- Still iron core of a small four-pole, 50 Hz cage motor inside a conveyor drum. It carries the winding and guides its field.
- Rotor: 51.4 mm across, 44 mm long, on the same axis, with an air gap of 0.3 mm.
- Winding: 24 coil sides of 280 wires, 0.335 mm each, plus 0.25 mm film to insulate them. Copper may fill at most half of each slot.
- Flux per pole: 230 V/(4.44 × 50 Hz × 1,120 turns × 0.966) = 0.96 mWb.
- Casing: bore 92.00 mm (±0.02), wall 1 mm. The core is pushed in from one end.
- A 5 mm spring pin, 8 mm long, enters radially through the casing at the core's mid-length and takes the torque: 0.77 Nm running, 1.9 Nm at stall.
- Surrounded by oil at up to 80 °C.
- 20,000 a year.

An alternating field would drive eddy currents through solid iron, so the core is a stack of 0.5 mm electrical steel sheets, stamped and interlocked in the die. A stamping die suits 20,000 a year.

The flux sets the iron. Six teeth of 3.4 mm serve each pole: 0.96 mWb/(6 × 3.4 × 44 mm²) × π/2 gives about 1.7 T at the peak. The 7.3 mm of iron behind the slots carries half a pole's flux, at about 1.5 T. Parallel teeth keep their full width, and the slots between them widen outward. Each slot has about 61 mm², of which the wires' 24.7 mm² fill 40%.

The outside is 92.06 mm, a light press fit that centres the core; 0.5 mm chamfers lead it in. The pin takes the torque, 1.9 Nm/0.046 m or about 41 N. Its hole is 4.3 mm deep and sits behind a tooth, where there is more iron than behind a slot.

The model, in CadQuery:

```python
"""Stator core."""

from math import cos, pi, tan
import cadquery as cq

STATOR_D = 92
STATOR_BORE = 52
STACK_L = 44
SLOTS, TOOTH_W, SLOT_IN, SLOT_OUT, SLOT_MOUTH, SLOT_R = 24, 3.4, 26.8, 38.7, 2, 1.25
STACK_GRIP = 0.06
PEG_D, PEG_L, PEG_HOLE_L, PEG_ANGLE = 5, 8, 4.3, 180 / SLOTS  # ISO 8752 pin that locks the stator, behind a tooth; it stands proud
SPIGOT_D = STATOR_D + STACK_GRIP


def slot_cutter():
    """A stator slot between parallel teeth, on +x, with its mouth into the bore."""
    half = pi / SLOTS
    side = [
        (STATOR_BORE / 2 - 2, SLOT_MOUTH / 2),
        (SLOT_IN, SLOT_MOUTH / 2),
        *[(x, x * tan(half) - TOOTH_W / 2 / cos(half)) for x in (SLOT_IN, SLOT_OUT)],
    ]
    return (
        cq.Workplane("XY")
        .polyline([(x, -y) for x, y in side] + side[::-1])
        .close()
        .extrude(STACK_L)
        .edges("|Z")
        .edges(">X")
        .fillet(SLOT_R)
    )


drilled = True

core = (
    cq.Workplane("XY")
    .circle(SPIGOT_D / 2)
    .extrude(STACK_L)
    .edges("%CIRCLE")
    .chamfer(0.5)
    .faces(">Z")
    .workplane()
    .hole(STATOR_BORE)
)

slot = slot_cutter().val()
slots = cq.Workplane("XY").polarArray(0, 0, 360, SLOTS).eachpoint(lambda loc: slot.moved(loc))
core = core.cut(slots)

if drilled:
    floor = SPIGOT_D / 2 - PEG_HOLE_L
    peg_hole = (
        cq.Workplane("XZ", origin=(0, 0, STACK_L / 2))
        .moveTo(floor - 0.3 * PEG_D, 0)
        .lineTo(floor, PEG_D / 2)
        .lineTo(floor + PEG_L, PEG_D / 2)
        .lineTo(floor + PEG_L, 0)
        .close()
        .revolve(360, (0, 0), (1, 0))
        .rotate((0, 0, 0), (0, 0, 1), PEG_ANGLE)
    )
    core = core.cut(peg_hole)

result = core
```
